Above the doors of a laboratory instrument, a curved shell covers the steel front wall and leads up to the top hood. Datum: x from the case's middle, y from its front, z from the bench, in mm.

Requirements:
- The wall behind is upright at y 218 up to z 292, then leans back to y 240 at z 354.5.
- The wall has 3.4 mm holes at x ±70, z 250 and x ±90, z 280. M3 screws come through from behind and reach 4.5 mm past it.
- The hood above starts at z 356, with its front at y 197 and its sides at x ±129.
- Two doors swing up and lean on the shell at about y 201, z 275, when 83° open. One touches only beyond x 103.
- A knock on an open door presses there with up to 50 N.
- Visible from the front; wiped with cleaning agents.
- 300 a year.

A visible shell with a curved front, curved sides and four fixing points suits injection-moulded ABS, painted. It is open at the back and drawn along y with 1.2° of draft. The parting line follows the kink of the steel wall, so the rim lies on both of its faces.

The front is an arc from y 207 at the bottom through 199 to 197 at the top. It meets the hood's front edge and touches the opened doors near z 275. The sides spread from x 97 to 130. At z 275 they stand near x 110, so the outer door presses next to a side wall, where the shell is stiff.

Walls are 3 mm. Four bosses, about 8 mm across, take heat-set M3 inserts from behind, so no screw shows. The bosses are cored down to about 4 mm from the front face, to limit sink marks. The front's side and lower edges are rounded by 2.5 mm.

The part in CadQuery (millimetres):

```python
"""Hood front."""

import math
import cadquery as cq

SIDES = (-1, 1)
WIDTH = 362
SHEET = 1.5
HALF = WIDTH / 2
TOWER_Y = 218
LEAN_Y = 240
SHOULDER_Z = 292
TOP_Z = 356
DRAFT = 1.2
BOSS_D = 8.5
HOOD_HALF = 129
HOOD_FRONT = 197
APRON_HALF, APRON_Y, APRON_Z = 97, 207, 234

APRON_HOLES = [(s * x, z) for s in SIDES for x, z in ((70, 250), (90, 280))]


def lean_y(z):
    return TOWER_Y + (LEAN_Y - TOWER_Y) * (z - SHOULDER_Z) / (TOP_Z - SHEET - SHOULDER_Z)


def insert_seat(spot, mouth, floor):
    """The hole of a heat-set insert in a boss that is cored down to the wall."""
    plane = cq.Workplane("XZ", origin=(0, mouth, 0))
    hole = plane.center(*spot).circle(4 / 2).extrude(5)
    core = plane.center(*spot).circle(3.7 / 2).extrude(mouth - floor, taper=DRAFT)
    return hole.union(core)


def apron_body(wall):
    top, low = TOP_Z - 0.2 - wall, APRON_Z - 0.3 + wall
    side = [(APRON_HALF + 0.3 - wall, low), (116.2 - wall, SHOULDER_Z), (HOOD_HALF + 0.7 - wall, top)]
    left = [(-x, z) for x, z in side]
    back = lean_y(TOP_Z) + 1
    front = (
        cq.Workplane("XZ", origin=(0, back, 0))
        .moveTo(*left[0])
        .threePointArc(left[1], left[2])
        .lineTo(*side[2])
        .threePointArc(side[1], side[0])
        .close()
        .extrude(back - (HOOD_FRONT - 5), taper=DRAFT)
    )
    body = (
        cq.Workplane("YZ")
        .moveTo(APRON_Y + wall, APRON_Z - 1)
        .threePointArc((199 + wall, 295), (HOOD_FRONT + wall, TOP_Z))
        .lineTo(lean_y(TOP_Z), TOP_Z)
        .lineTo(TOWER_Y, SHOULDER_Z)
        .lineTo(TOWER_Y, APRON_Z - 1)
        .close()
        .extrude(HALF, both=True)
        .intersect(front)
    )
    if not wall:
        body = body.faces("<Y").edges("not >Z").fillet(2.5)
    return body


bosses = (
    cq.Workplane("ZX", origin=(0, HOOD_FRONT, 0))
    .pushPoints([(z, x) for x, z in APRON_HOLES])
    .circle(BOSS_D / 2)
    .extrude(TOWER_Y - HOOD_FRONT, taper=DRAFT)
    .intersect(apron_body(1.5))
)
apron = apron_body(0).cut(apron_body(3)).union(bosses)
for x, z in APRON_HOLES:
    apron = apron.cut(insert_seat((x, z), TOWER_Y, 208.5 if z < 260 else 204.5))

result = apron
```
